The hook of a strong tension spring must hang on a turning crank pin without rubbing on it. We need a small roller between the two.

The pin is Ø10 and offers 12.4 mm of length between a shoulder of Ø16 and a clip, but its first 2 mm from the shoulder are relieved for grinding and carry nothing. A PTFE-lined bush, 10 mm inside, 12 mm outside and 12 mm long, runs on it and is to be carried by the roller. The hook is bent from 6 mm wire to 17 mm inside, and its plane is the middle of that length.

The spring pulls with 710 to 1,740 N. The crank makes a full turn in each cycle, while the spring only rocks by about 6° each way. This is the closing spring of an outdoor circuit breaker, which must last 10,000 cycles; its hooks have little fatigue margin, so don't let them wear. 1,500 a year.

All the turning should happen in the bush, where 1,740 N on the 10 × 10 mm that still bear beside the pin's relief is 17.4 MPa, and none under the hook. The hook therefore lies still in a groove, and the pin turns inside.

The groove's floor is Ø16, so the 17 mm hook drops on with 1 mm to spare and lies close round it. That leaves a 2 mm wall over the bush. The groove is 7 mm wide for the 6 mm wire, and its rims of Ø22 stand 3 mm high, half the wire, which keeps the hook in its plane.

Round wire on a straight floor touches along a narrow line, which would dent soft steel. I turn the roller from tempered 42CrMo4 bar and ream the bore to 12 mm for the pressed-in bush. At 12 mm long it has 0.4 mm of float on the pin.

The model, in FreeCAD:

```python
"""Hook roller. The hook of the closing spring lies still in its groove, and the pin turns in its bush."""

import FreeCAD as App
import Part
from FreeCAD import Vector

CLOSING_NECK = 16
PIN_BUSH_D = 12
HOOK_ROLLER_D, HOOK_ROLLER_W, HOOK_GROOVE = 22, 12, 7


def shaft(start, *lands):
    """A stepped round piece from z = start: each land is (diameter, z at its end)."""
    pieces = []
    for d, end in lands:
        pieces.append(Part.makeCylinder(d / 2, end - start, Vector(0, 0, start)))
        start = end
    return pieces[0].multiFuse(pieces[1:]).removeSplitter()


def lead_in(part, size=0.5):
    """Chamfers the outer edge at both ends of a turned piece."""
    box = part.BoundBox
    circles = [e for e in part.Edges if isinstance(e.Curve, Part.Circle)]
    low = min(circles, key=lambda e: abs(e.CenterOfMass.z - box.ZMin))
    high = min(circles, key=lambda e: abs(e.CenterOfMass.z - box.ZMax))
    return part.makeChamfer(size, [low, high])


part = shaft(-HOOK_ROLLER_W / 2, (HOOK_ROLLER_D, -HOOK_GROOVE / 2), (CLOSING_NECK, HOOK_GROOVE / 2), (HOOK_ROLLER_D, HOOK_ROLLER_W / 2))
part = lead_in(part)
part = part.cut(Part.makeCylinder(PIN_BUSH_D / 2, HOOK_ROLLER_W, Vector(0, 0, -HOOK_ROLLER_W / 2)))

result = part
Part.show(result)
```
